This part brings current from outside a small motor to a brush: 6 A for minutes at a time and 31 A for a few seconds. Along the shaft from the brush's centre, it passes a nylon floor whose inner face is at 2.9 mm and a circuit board from 7.0 to 8.6 mm, where it is soldered, and ends as a standard 2.8 × 0.5 mm blade at 13.1 mm. Inside, it carries a leaf spring 4.4 mm wide on two 1 mm rivets, level with the brush and 0.3 and 2.9 mm to one side of the blade's centre line, and takes the brush's welded pigtail; 200,000 are needed a year.

Brass strip of 0.5 mm is the blade's standard thickness, springs little and conducts well enough: 6 A through 2.8 × 0.5 mm is 4.3 A/mm². Tin plating lets it solder quickly. The part stays flat, so one die pierces and blanks it.

Below the floor the blade widens to a foot 6 mm wide, all to one side, which carries both rivets and leaves the leaf its free length. The step at 2.9 mm butts against the floor. Once the board is soldered on, the terminal can move neither way.

The foot runs 2.5 mm forward of the rivets. This backs the leaf over its whole width and leaves an edge for the pigtail's weld. The blade's end has 1 mm corners and a 1.2 mm eye.

CAD program (build123d, mm):

```python
"""Terminal."""

from build123d import *

CAN_L = 48
RIM_L = 2.6
PLATE_Z = CAN_L - RIM_L
WASHER_T = 0.3
END_PLAY = 0.3
BARRIER_T = 0.4
BARRIER_Z = PLATE_Z - END_PLAY - WASHER_T - BARRIER_T
TRACK_L = 4.3
TOE_L = 0.9
TRACK_Z = BARRIER_Z - TOE_L - TRACK_L
HOLDER_T = 1
TERMINAL_W = 2.8
TERMINAL_T = 0.5
TERMINAL_END = 54.6
TERMINAL_EYE = 1.2
FOOT_W, FOOT_FRONT, RIVET_D, RIVET_SPACING = 6, 2.5, 1, 2.6
BRUSH_Z = TRACK_Z + (TRACK_L + END_PLAY) / 2
FOOT_Y = (TERMINAL_W - FOOT_W) / 2  # the foot stands to one side of the blade, and leaves the leaf its length
RIVET_YS = (FOOT_Y + RIVET_SPACING / 2, FOOT_Y - RIVET_SPACING / 2)


def terminal_outline():
    """(across, along, corner radius), from the blade's middle at the height of the rivets."""
    edge, heel, shoulder, tip = TERMINAL_W / 2, TERMINAL_W / 2 - FOOT_W, PLATE_Z - HOLDER_T - BRUSH_Z, TERMINAL_END - BRUSH_Z
    return [(edge, -FOOT_FRONT, 0.5), (edge, tip, 1), (-edge, tip, 1), (-edge, shoulder, 0), (heel, shoulder, 0.5), (heel, -FOOT_FRONT, 0.5)]


outline = terminal_outline()
with BuildPart() as terminal:
    with BuildSketch():
        with BuildLine():
            FilletPolyline([p[:2] for p in outline], radius=[p[2] for p in outline], close=True)
        make_face()
        with Locations([(y, 0) for y in RIVET_YS]):
            Circle(RIVET_D / 2, mode=Mode.SUBTRACT)
        with Locations((0, TERMINAL_END - BRUSH_Z - TERMINAL_W / 2)):
            Circle(TERMINAL_EYE / 2, mode=Mode.SUBTRACT)
    extrude(amount=TERMINAL_T)

result = terminal.part
```
